When a robot joint loses power, this pin rises and stops a star wheel on the motor shaft. There are six in an arm, so 18,000 a year.

It slides in a hardened bush of 6.01 mm bore, 10 mm long. Datum: the bush's top face. The star is 2 mm thick with its underside at +0.7; with the brake released its arms must pass freely over the pin. The stroke is 2.5 mm. A coil spring of 3.2 mm outside diameter stands on the hole's floor at −10 and needs 7 mm of height when the brake is released. Inside the spring, a 2 mm vent through that floor lets air in under the rising pin, so that no suction holds it down. A solenoid's 2 mm rod pushes the pin down from above, 1.5 mm off its axis.

An arm of the star strikes the pin sideways with up to 120 N. There may be a trace of grease, and the pin must never stick.

The pin must slide freely yet not tilt under a side blow, so I make it a plain piston, 5.97 mm across and 9.7 long. Released, its top stands at +0.2, half a millimetre under the star. Raised, it reaches +2.7, the star's full thickness, and 7 mm stay in the bush.

The spring goes inside, in a cup 3.5 mm wide and 6.5 deep, which keeps it upright and gives it its 7 mm. With the pin raised the cup ends 0.5 mm below the bush's mouth, so the section that bends is solid: 120 N at 1.7 mm give about 10 MPa.

Wear matters more than strength. 16MnCr5 is turned, case hardened and ground, which gives a hard skin for the star and the bush over a tough core. The flat top lets the rod press off centre, and 0.3 mm chamfers keep the edges from catching.

CAD program (build123d, mm):

```python
"""Brake pin."""

import math
from build123d import *

SHIELD_Z = 1
SHIM = 0.3
WAVE = 2.6
FRICTION_T = 0.8
STAR_Z = SHIELD_Z + SHIM + WAVE + FRICTION_T
PIN_D = 6
PIN_PLAY = 0.03
PIN_FOOT = -5.5
PIN_CUP = 3.5
PIN_CUP_DEPTH = 6.5
STAR_CLEAR = 0.5
PIN_TOP = STAR_Z - STAR_CLEAR


def broken(profile):
    """A profile of (r, z) corners; a third number chamfers that corner."""
    points = []
    for before, corner, after in zip(profile[-1:] + profile[:-1], profile, profile[1:] + profile[:1]):
        if len(corner) == 2:
            points.append(corner)
            continue
        for other in (before, after):
            share = corner[2] / math.dist(corner[:2], other[:2])
            points.append((corner[0] + (other[0] - corner[0]) * share, corner[1] + (other[1] - corner[1]) * share))
    return points


def half_section(profile):
    with BuildSketch(Plane.XZ) as sketch:
        with BuildLine():
            Polyline(*broken(profile), close=True)
        make_face()
    return sketch.sketch


def brake_pin_profile():
    """Drawn released, so that the star's arms pass over it. Zero lies 4 mm below the bush's top face. The cup centres the spring."""
    body, cup, floor = (PIN_D - PIN_PLAY) / 2, PIN_CUP / 2, PIN_FOOT + PIN_CUP_DEPTH
    return [(0, floor), (cup, floor), (cup, PIN_FOOT, 0.3), (body, PIN_FOOT, 0.3), (body, PIN_TOP, 0.3), (0, PIN_TOP)]


with BuildPart() as pin:
    revolve(half_section(brake_pin_profile()), Axis.Z)

result = pin.part
```
